- Keeps spray out of a motor pod that holds a speed controller. It lies between a cast housing and a moulded cover.
- Datum: motor axis, x along the arm.
- Housing rim: a circle of 43.7 mm outer and 41.7 mm inner radius, joined to a neck with straight sides at y = ±24 outside and ±22 inside. The neck's end wall lies between x = 56.5 and 58.8.
- Four M3 screws on a 39 mm radius, at 55, 125, 235 and 305 degrees from x. Their bosses are 9.6 mm wide and reach in to a radius of 35.1.
- Screwed down, the two rims are 0.8 mm apart.
- Pesticide, fertiliser, rain, rinsing; warm from the electronics.
- The cover comes off for repairs.
- 3,200 a year.

A flat joint with a fixed outline suits a gasket cut from sheet on a steel-rule die. EPDM stands water, weather and warmth. A solid 1 mm sheet pressed to the 0.8 mm gap would be squeezed by a fifth.

Near the four screws that would work, but the neck's end wall lies 35 mm beyond the nearest two. Solid rubber would push back there with about 1 MPa, or 100 N on 48 x 2.1 mm. The cover, a glass-filled nylon tray 6 mm deep (about 250 mm⁴, 6 GPa), would bend by 100 x 35³ / (3 x 6,000 x 250), about 1 mm. That is five times the squeeze, so it wouldn't seal the neck's end. The gasket is therefore soft closed-cell EPDM sponge, 1.5 mm thick. This presses with about 0.1 MPa, bends the cover by only 0.1 mm and stays squeezed by 40% at the neck's end. Sponge can't keep the gap against the screws, so the cover's designer is asked for a stop round each screw, 5 mm across and 0.8 mm high. The gasket's holes clear these stops.

The band is 3 mm wide on a rim of about 2 mm. The spare millimetre lies inside, so the rim stays covered where the gasket is laid slightly outward; where it lies inward, the rim's outer edge is bared by as much. At the neck it ends at x = 59, just past the end wall.

At each screw the band widens into a lobe over the boss, with a 5.2 mm hole. The stops then hold the gasket in place while the cover is fitted, and no water gets in along the screws' threads.

The model, in CadQuery:

```python
"""Pod gasket."""

import math
import cadquery as cq


def sin(angle):
    return math.sin(math.radians(angle))


def cos(angle):
    return math.cos(math.radians(angle))


def ring_of(radius, angles):
    return [(radius * cos(a), radius * sin(a)) for a in angles]


TUBE_END = 60
POD_R = 43.7
GASKET_T, GASKET_W = 1.5, 3  # soft sponge between mount and cover, squeezed to 0.8
COVER_R, COVER_ANGLES = 39, (55, 125, 235, 305)
COVER_SCREWS = ring_of(COVER_R, COVER_ANGLES)


def pod_slab(height, by, end=TUBE_END):
    """The pod's round body and its neck, set in from the outline at the rim."""
    neck = cq.Workplane("XY", origin=(10 + by, 0, 0)).box(
        end - 10 - 2 * by, 48 - 2 * by, height, centered=(False, True, False)
    )
    return cq.Workplane("XY").circle(POD_R - by).extrude(height).union(neck)


opening = pod_slab(GASKET_T, GASKET_W, TUBE_END - 1)
lug = (
    cq.Workplane("XY", origin=(COVER_R - 4, 0, 0))
    .box(POD_R + 4 - (COVER_R - 4), 2 * 4.8, GASKET_T, centered=(False, True, False))
    .edges("|Z")
    .fillet(4)
)
for angle in COVER_ANGLES:
    opening = opening.cut(lug.rotate((0, 0, 0), (0, 0, 1), angle))

# round the cover's 5 mm stops
stops = cq.Workplane("XY").pushPoints(COVER_SCREWS).circle(5.2 / 2).extrude(GASKET_T)

result = pod_slab(GASKET_T, 0, TUBE_END - 1).cut(opening).cut(stops)
```
